The axle carries one driven wheel of a mobile robot and brings it the torque of a planetary gear set: 8 N m rated, 20 N m at peak, in both directions. Distances run outward from the inboard face of the inner bearing. Two 6004 bearings (20 mm bore, 12 mm wide) sit at 0 and 24 mm with a spacer between them. A seal sleeve fills 36 to 45 mm, and the aluminium wheel hub, bored 20.04 mm, fills 45 to 61 mm. A washer on the hub's outer face must clamp hub, sleeve and bearings together with an M8 screw. The gear carrier, bored 16.04 mm and slotted for a 5 mm key, lies inboard from −4 to −17.5 mm. The hub is slotted for a 6 mm key. The wheel presses on the floor with up to 500 N. Production takes 400 a year.

Peak torque loads the small end most. At 16 mm diameter, 20 N m makes 25 MPa of shear in the full section. The 5 × 10 mm keyseat has 5 mm of straight flank, 3 mm deep, and takes 2,500 N: 167 MPa. C45 bears this without hardening.

A collar, 26 mm across and 4 mm wide, is the one shoulder. The inner bearing stops against it on one side and the gear carrier on the other. Outboard of it everything slides over one 20.01 mm diameter, a light press for the bearings and free in the hub.

That land ends at 60.5 mm, half a millimetre short of the hub's face, so the washer clamps the hub and not the axle. The M8 thread is 19 mm deep.

The hub's keyseat is 6 × 12 mm. Both keyseats lie on the same side, so they are milled in one set-up after turning.

The model, in build123d:

```python
"""Axle. z runs outward; the inboard face of the inner bearing is at z = -3."""

from build123d import *

AXLE_BEARING_Z = (-3, 21)
HUB_END_Z = 58
AXLE_D = 20.01
WHEEL_KEY, CARRIER_KEY = (6, 12, 50), (5, 10, -14)  # DIN 6885 keys: width, length, middle
CUT, ADD = Mode.SUBTRACT, Mode.ADD


def rounds(points, d, z0, z1, plane=Plane.XY, mode=ADD):
    with BuildSketch(plane.offset(z0)) as outline:
        with Locations(*points):
            Circle(d / 2)
    extrude(outline.sketch, amount=z1 - z0, dir=plane.z_dir, mode=mode)


def holes(points, d, z0, z1, plane=Plane.XY):
    rounds(points, d, z0, z1, plane, CUT)


def slots(points, length, width, z0, z1, plane=Plane.XY, angle=0, mode=CUT):
    with BuildSketch(plane.offset(z0)) as outline:
        with Locations(*points):
            SlotOverall(length, width, rotation=angle)
    extrude(outline.sketch, amount=z1 - z0, dir=plane.z_dir, mode=mode)


def spin(section):
    """Revolves a section of (diameter, z) about z."""
    with BuildSketch(Plane.XZ) as outline:
        Polygon(*[(d / 2, z) for d, z in section], align=None)
    revolve(outline.sketch, Axis.Z)


def steps(*lands, c=0.5, bore=False):
    """A shaft's or a bore's contour from (diameter, from, to), with a lead-in of c on every edge that stands out."""
    out, way = [], -1 if bore else 1
    for k, (d, z0, z1) in enumerate(lands):
        before, after = (not 0 <= n < len(lands) or way * (d - lands[n][0]) > 2 * c for n in (k - 1, k + 1))
        out += [(d - 2 * way * c, z0), (d, z0 + c)] if before else [(d, z0)]
        out += [(d, z1 - c), (d - 2 * way * c, z1)] if after else [(d, z1)]
    return out


def lathe(outside, inside=None):
    spin(outside + (inside or [(0, outside[0][1]), (0, outside[-1][1])])[::-1])


def key_depth(width):
    """Depth of a DIN 6885 keyseat in the shaft."""
    return width / 2 + 0.5


def keyseat(d, key):
    width, length, z = key
    slots([(0, z)], length, width, d / 2 - key_depth(width), d, Plane.YZ, 90)


AXLE = (steps((16, -20, -7), (26, -7, AXLE_BEARING_Z[0]), (AXLE_D, AXLE_BEARING_Z[0], HUB_END_Z - 0.5)),)
AXLE_DEPTH = 19

with BuildPart() as axle:
    lathe(*AXLE)
    holes([(0, 0)], 8, HUB_END_Z - 0.5 - AXLE_DEPTH, HUB_END_Z)
    keyseat(20, WHEEL_KEY)
    keyseat(16, CARRIER_KEY)

result = axle.part
```
